The cover of a pipetting head comes off forward in one piece. Its cap needs one firm point to be held down to, and this part provides it from the upright plate inside. Dimensions are from that plate's front face and top edge.

- **Cap:** its flat underside is 104 mm above the edge. The holding point is 13 mm in front of the face, and must be released from above. The cap is 3 mm thick there. Its rear wall, about 180 mm behind the face, hangs 22 mm below the underside and comes forward with the cover.
- **Plate:** aluminium, 6.35 mm thick. At the middle its top is a tongue 14 mm wide and 16 mm high, between two notches. Two M3 threaded holes go through the plate on its middle line, 8 and 20 mm below the edge.
- **Room:** moving cables arch through both notches. Circuit boards on the front face end 32 mm below the edge.

Allow 20 N downward at the holding point, from a hand wiping the cap. One per machine, 150 a year.

A narrow upright with a short shelf on top does this job, so it is one laser-cut strip of 3.04 mm aluminium 5052-H32 with a single bend.

- **Width:** 12 mm, inside the 14 mm tongue, so the cables on both sides stay free.
- **Foot:** reaches 27 mm below the plate's edge and ends 5 mm above the boards. Two M3 screws, 12 mm apart, keep it from turning.
- **Shelf:** reaches 20 mm forward, with its top face against the cap. Its M3 hole is threaded in the sheet itself: about six turns at 0.5 mm pitch. No loose nut has to be held inside the closed head.
- **Strength:** 20 N acts 11.4 mm from the middle of the upright. At the upper screw hole, 8.6 mm of width is left: 20 x 11.4 / 13.2 = 17 MPa, far below this alloy's yield.

The bend's inside radius equals the sheet's thickness.

The stay has to reach the cap's underside, so it stands 22 mm higher than the lower edge of the cap's rear wall. As drawn, that wall is unbroken and strikes the stay, so the cover can't come off straight forward. Before the parts are made, the wall needs a slot from the cap's designer, 16 mm wide and 22 mm high, in line with the stay, open at the bottom and reaching up to the cap's underside. The 12 mm strip then passes with 2 mm free on each side.

The model, in CadQuery:

```python
"""Cap stay, in the machine's coordinates: y runs to the back and z up.

The plate's front face is at y = 445.95, its top edge at z = 578 and its middle at x = -52.
"""

import cadquery as cq

GAUGE = 3.04
PLATE = 6.35
WALL = 3

HEAD_X = -52
CAP_Z = 685
MOUNT_Y = 632 - PLATE
TOP_SCREW = cq.Vector(HEAD_X, 433, CAP_Z - WALL)
HEAD_GAP = 35
ROW_Z = 306
PLATE_Y = 66
ROW_Y = MOUNT_Y - HEAD_GAP - PLATE - PLATE_Y

STAY_SCREWS = [(0, ROW_Z + 252), (0, ROW_Z + 264)]

y = ROW_Y - PLATE_Y - PLATE
bottom, top = ROW_Z + 245, TOP_SCREW.z
bend = 2 * GAUGE

stay = (
    cq.Workplane("YZ", origin=(HEAD_X, 0, 0))
    .moveTo(y, bottom)
    .lineTo(y, top - bend)
    .tangentArcPoint((y - bend, top), relative=False)
    .lineTo(TOP_SCREW.y - 7, top)
    .lineTo(TOP_SCREW.y - 7, top - GAUGE)
    .lineTo(y - bend, top - GAUGE)
    .tangentArcPoint((y - GAUGE, top - bend), relative=False)
    .lineTo(y - GAUGE, bottom)
    .close()
    .extrude(6, both=True)
)

stay_holes = (
    cq.Workplane("XZ", origin=(HEAD_X, y, 0))
    .pushPoints(STAY_SCREWS)
    .circle(3.4 / 2)
    .extrude(GAUGE)
)
top_hole = cq.Workplane("XY", origin=TOP_SCREW.toTuple()).circle(3 / 2).extrude(-GAUGE)

result = stay.cut(stay_holes).cut(top_hole)
```
